A pet toy throws a red dot from a small laser behind the skin of its round camera housing. Design the window, which also holds the laser. Datum: the front face of the circuit board behind it, on the beam's axis; the beam points outward.

* The housing's skin is a sphere of 42.3 mm radius. Its centre lies 32.7 mm behind the datum and 15.6 mm below the beam.
* The hole in the skin is 10.7 mm across at the board and narrows by 1 degree a side.
* A rib 1.4 mm wide stands at the hole's lower edge, its foot 1.35 mm above the board.
* The laser is 6 mm across, 650 nm, class 1; its front is 4.3 mm above the board.
* A fixed shell of 43 mm radius passes over the housing as it tilts.
* The dot must stay a dot, and the window should look dark.
* 50,000 a year.

The material has to look nearly black yet pass 650 nm, so it is polycarbonate with a dye that is clear to deep red. Injection moulding gives the polished faces directly.

The skin is curved and the beam meets it off centre. A pocket with a flat floor would leave a wedge-shaped lens that bends and smears the beam. I therefore make the pane 1.2 mm thick between two spheres with the housing's own centre. It then acts almost as a plain thin sheet.

Behind the pane a 6.15 mm socket receives the laser, which is glued in, as the socket is 0.15 mm loose. The body fills the tapered hole with 0.15 mm of play, and the circuit board closes it in from behind. At 1 degree a side the taper alone would let it slide 4.3 mm outward before it jammed, so a forked foot sits under the housing's rib, which stops it after 0.15 mm. The fork also sets the angle, which matters because the curved face fits only one way round.

The visible cap stands 0.2 mm proud with a 0.8 mm rounded edge, 0.5 mm short of the shell that passes over it.

The model, in CadQuery:

```python
"""Laser window. About its axis z, standing on the circuit board; the housing's centre lies toward -y."""

import math
import cadquery as cq

DRAFT, FINE_DRAFT = 1, 0.6  # degrees; the second on deep hidden faces
PCB = 1
SLIP = 0.15
BALL_R = 42.3
WINDOW_T = 1
WINDOW_Y = -41.9
LASER_Z, LASER_OPENING, LASER_CAP, LASER_CAP_R = 15.6, 10.5, 8.2, 42.5
PANE_D, PANE_T = 4.2, 1.2  # the beam passes two concentric faces, which hardly bend or spread it
KEY_W, KEY_Z = 1.4, 1.2  # width of the housing's rib, which sets the window's angle, and height of the fork's floor under it
BARREL_L = 8
SEAL_GAP = 1.2
LENS_STACK = WINDOW_T + SEAL_GAP + BARREL_L  # from the face of the camera's own window, not this one, to the camera's flange
FRONT_CAMERA_Y = WINDOW_Y + LENS_STACK
FRONT_LAMP_Y = FRONT_CAMERA_Y - PCB
LASER_D = 6
LASER_IN = 4.3


def slope(degrees):
    return math.tan(math.radians(degrees))


def rod(at, way, d, length, draft):
    """A post or a hole, d across at `at`, that narrows along `way` by the draft (widens, if negative)."""
    cone = cq.Solid.makeCone(d / 2, d / 2 - length * slope(draft), length, cq.Vector(*at), cq.Vector(*way))
    return cq.Workplane(obj=cone)


def globe(r, at):
    return cq.Workplane("XY", origin=at).sphere(r)


def fork(d):
    """The foot of a piece d across: the circuit board traps it under the housing's rib."""
    width = KEY_W + SLIP
    y = -1.5 - d / 2
    low = (True, False, False)
    slot = cq.Workplane("XY", origin=(0, y, KEY_Z)).box(width, 2.2, KEY_Z, centered=low)
    return cq.Workplane("XY", origin=(0, y, 0)).box(width + 2, 2.2, 2 * KEY_Z, centered=low).cut(slot)


centre = (0, -LASER_Z, FRONT_LAMP_Y)
cap = (
    rod((0, 0, 1), (0, 0, 1), LASER_CAP + 0.3, 12, 2 * DRAFT)
    .intersect(globe(LASER_CAP_R, centre))
    .faces("%SPHERE")
    .edges()
    .fillet(0.8)
)
pocket = rod((0, 0, LASER_IN), (0, 0, -1), LASER_D + SLIP, LASER_IN, -FINE_DRAFT)
pane = rod((0, 0, LASER_IN), (0, 0, 1), PANE_D, 5, DRAFT).intersect(globe(LASER_CAP_R - PANE_T, centre))

window = (
    rod((0, 0, 0), (0, 0, 1), LASER_OPENING + 0.2 - SLIP, 12, DRAFT)
    .intersect(globe(BALL_R - 1.4, centre))
    .union(fork(LASER_OPENING))
    .union(cap)
    .cut(pocket)
    .cut(pane)
)

result = window
```
